A motor's rear ball bearing, 45 x 58 x 7 mm with rubber seals, is preloaded by a wave washer. The washer is 51 mm inside and 55.6 mm outside, so it would press partly on the bearing's seal. We need a ring between them that takes the force to the bearing's outer ring alone.

It lies in the same 58 mm bore as the bearing. Behind it, the motor cover has a fixed step between 56 and 58 mm diameter. When the gear pushes the rotor back, with up to about 500 N, that step must catch the ring after 0.3 mm of travel. The bearing's inner ring and the shaft turn at 2960 rpm and must not be touched. Two are used per machine, 600 a year. Fitters will drop it in by hand.

A flat washer is enough, provided it can't bend into the seal. Spring steel, 1 mm thick, stays flat under the washer's waves and doesn't get dented by them; laser cutting needs no tool.

The outside is 57.7 mm: 0.3 mm less than the bore, so it drops in by hand, yet it can't slip sideways off the narrow outer ring. It also reaches 0.85 mm under the cover's step, so the rotor's thrust goes from bearing to shim to step without flattening the wave washer.

The inside is 51 mm, the same as the wave washer's, which therefore rests on the shim over its full width. That stays 3 mm clear of the 45 mm shaft all round. Both faces are alike, so it can't be fitted the wrong way.

CAD program (build123d, mm):

```python
"""Shoulder bearing shim. Lies behind the bearing, in the same 58 mm bore: it leads the wave washer's force into the narrow outer ring, and bridges the seal.
z runs along the shaft from the joint's output seam, so the shim lies from z = 169 to 170."""

import math
from build123d import *

class Sizes:
    """A set of named sizes."""

    def __init__(self, **sizes):
        self.__dict__.update(sizes)


CAP = "ISO4762"
SUNK = "ISO10642"
RIM_SLOPE = 17
WEB_Z = 4
PILOT = 4
BEARING_W = 7
WINDING = 6
COVER_T = 9
COVER_PILOT = 3
SHIM_T = 1
READER_H = 15
PLATE_T = 4
BOARD_T = 1.6
BOARD_POST = 12
SPACER_T = 1
MAIN_STAGE = Sizes(name="Main", back=-80, front=52, half=42, corner=14, hole_r=14, link=(35, 35, 10), bus=(44, 12, 10), motor=(-73, 14, 10),
                   brake_y=26, encoder_y=-22, screws=[(20, -36), (20, 36)], reliefs=[(-90, -59.5, 22), (36, 62, 20)])


def joint_size(**sizes):
    """One size of joint, with the stations along its axis worked out."""
    j = Sizes(**sizes)
    j.low = j.rim - (2 * j.r + j.bulge) * math.tan(math.radians(RIM_SLOPE))
    j.inner_r = j.r - j.wall
    j.gear_end = j.back + PILOT
    j.floor = j.gear_end + 1
    j.front_bearing = j.floor + j.shaft_seal + 2
    j.stator = j.front_bearing + BEARING_W + 9
    j.cover = j.stator + j.stack + WINDING + 4
    j.rear_bearing = j.cover - COVER_PILOT
    j.brake = j.cover + COVER_T
    j.encoder = j.brake + j.brake_h + 1
    j.plate = j.brake + j.brake_h + READER_H
    j.power = j.plate + PLATE_T + SPACER_T
    j.control = j.power + BOARD_T + BOARD_POST
    j.wall_r = (j.stator_r + j.carrier_r) / 2
    j.rotor_seat_r = j.shaft_r + 2
    j.brake_screw_r = j.brake_r - j.brake_d - 1
    j.reader_r = j.hub_r + 16
    j.brake_screw = (CAP, j.brake_d, j.brake_h + 10)
    j.brake_hub_r = j.hub_r + j.key
    j.shim = j.rear_bearing + BEARING_W
    j.nose = j.gear_end - j.hub - j.inner_seal[1]
    j.tail_r = j.tube_r - 0.5
    j.tail = j.encoder + 6
    j.cheek = math.ceil(j.wall_r / 2 + 3.5)
    j.clock_pin = (j.pin, j.spigot_wall + 6)
    j.dowel_seat = j.face - WEB_Z - 3
    return j


SHOULDER = joint_size(
    name="Shoulder", r=95, neck_r=93, bulge=42, axis=117, neck=120, step=49, rim=230, top=276, edge=20, step_r=8, blend=5,
    wall=6, spigot_r=82, spigot=22, spigot_wall=14, band=22, necks=20, neck_screw=(SUNK, 8, 25), pin=6, seal_r=92, seal=8, lip_r=88,
    face=14, boss_r=22, out_r=41, out_screw=(CAP, 12, 25), dowel=8, race=26, race_r=57, roller_r=70, rollers=(29, 51), gear_r=90, spline=66, back=75,
    pilot_r=62, groove_r=68, seat=85, ring=16, bolt_r=83, bolts=12, bolt=(CAP, 8, 70), carrier_r=64, stator_r=57.5, rotor_r=38, stack=50,
    shaft_r=22.5, bearing_r=29, shaft_seal=7, inner_seal=(17.5, 7), hub_r=21, hub=15, bore_r=17, key=4, tube_r=11, tube_wall=1.5,
    brake_r=52, brake_h=20, brake_d=4, cap_screw=(CAP, 4, 8), boss_inset=16, boss_angle=50, lead=5.2, lead_way=20, stage=MAIN_STAGE, fan=True,
    gear=45, ratio=120, rated=806, peak=1070, tilt=1180, motor="115x50, 48 V, 9.5 N m, 28 N m peak, 0.15 N m/A, 9 mOhm a phase", holds=10, bearing="6809",
    grams=dict(gear=8400, stator=1600, rotor=600, brake=900))
S = SHOULDER
j = S

with BuildPart() as part:
    with BuildSketch(Plane.XY.offset(j.shim)):
        Circle(j.bearing_r - 0.15)
        Circle(j.bearing_r - 3.5, mode=Mode.SUBTRACT)
    extrude(amount=SHIM_T)

result = part.part
```
